A V-shaped guard of 8 mm flat bar stands on the side of a grab's tine and keeps firewood in. Its point needs a prop from the tine, and that prop is this part.
- Datum: a point on the tine's flat side. Heights run across the side, away from the load.
- Inside the guard's point: a fold of 15 mm radius, its crown 305 mm out from the side. The bar there spans heights -76 to 0.
- On the tine: the side plate is 5 mm thick and reaches from height -3 to 165. A rib stands behind it in the strut's plane. In the same plane the plate has a slot for a tab, 20.3 mm along the heights and 8.3 mm wide, with its middle at height 69.
- Load: up to 2 kN at the guard's point, in the direction of the heights.
- It must find its place without measuring when it is welded.

Needed: 500 a year, painted, for outdoor work.

The load acts along the heights, so a flat plate on edge is the stiff and simple answer. I cut it by laser from 8 mm S355, the same thickness as the bar it meets, and it needs no folding.

The length is 304.65 mm: an 8 mm thick end can go that far into a 15 mm fold before its corners touch. There it is 76 mm high, edge to edge with the guard. At the tine it is 92 mm high, from 2 to 94, so both edges stay on the side plate with room for a weld. If the strut took the whole load alone, 2 kN x 305 mm over 8 x 92² / 6 would give 54 MPa.

Both long edges bow away from the load, by 14 and 18 mm. A tab of 20 x 4 mm at the foot drops into a slot in the side and sets the height.

CAD program (FreeCAD, mm):

```python
"""Shoulder strut."""

import math

import FreeCAD as App
import Part
from FreeCAD import Vector

TAB_L, TAB_H = 20, 4                # the tab locates the strut in a slot in the tine's side
FOOT_TAB_DROP = 25
FRAME_T, FRAME_BEND_R = 8, 15       # the tightest fold that S355 bears at an apex
SHOULDER_FRAME = {
    "feet": ((-185, 0, -33, 72), (186, 0, -22, 76)),
    "knee": 68,
    "apex": (330, -76, 0),
    "crown": (7, 9),
}
SHOULDER_STRUT = (2, 94)


def polar(radius, angle):
    return Vector(radius * math.cos(math.radians(angle)), radius * math.sin(math.radians(angle)), 0)


def heading(vector):
    return math.degrees(math.atan2(vector.y, vector.x))


def strut_end(frame):
    """Middle of a strut's end, which sits in the fold at the frame's apex."""
    first, last = frame["feet"]
    left = Vector(first[0], frame["knee"], 0)
    top = Vector(0, frame["apex"][0], 0)
    right = Vector(last[0], frame["knee"], 0)
    outer_radius = FRAME_BEND_R + FRAME_T
    way = heading(right - top)
    turn = (heading(top - left) - way) % 360
    start = top + polar(outer_radius * math.tan(math.radians(turn / 2)), way)
    return start + polar(outer_radius, way - 90) + Vector(0, math.sqrt(FRAME_BEND_R ** 2 - (FRAME_T / 2) ** 2), 0)


def bar_outline(length, near, far, crown):
    """A length of frame bar along x, with (low, high) at each end."""
    near_low, near_high = (Vector(0, y, 0) for y in near)
    far_low, far_high = (Vector(length, y, 0) for y in far)
    low_middle = (near_low + far_low) * 0.5 + Vector(0, crown[0], 0)
    high_middle = (near_high + far_high) * 0.5 + Vector(0, crown[1], 0)
    return Part.Face(Part.Wire([
        Part.Arc(near_low, low_middle, far_low).toShape(),
        Part.LineSegment(far_low, far_high).toShape(),
        Part.Arc(far_high, high_middle, near_high).toShape(),
        Part.LineSegment(near_high, near_low).toShape(),
    ]))


frame = SHOULDER_FRAME
foot = SHOULDER_STRUT

outline = bar_outline(strut_end(frame).y, foot, frame["apex"][1:], [2 * rise for rise in frame["crown"]])
bar = outline.extrude(Vector(0, 0, FRAME_T))
tab = Part.makeBox(TAB_H, TAB_L, FRAME_T, Vector(-TAB_H, foot[1] - FOOT_TAB_DROP - TAB_L / 2, 0))

result = bar.fuse(tab).removeSplitter()
Part.show(result)
```
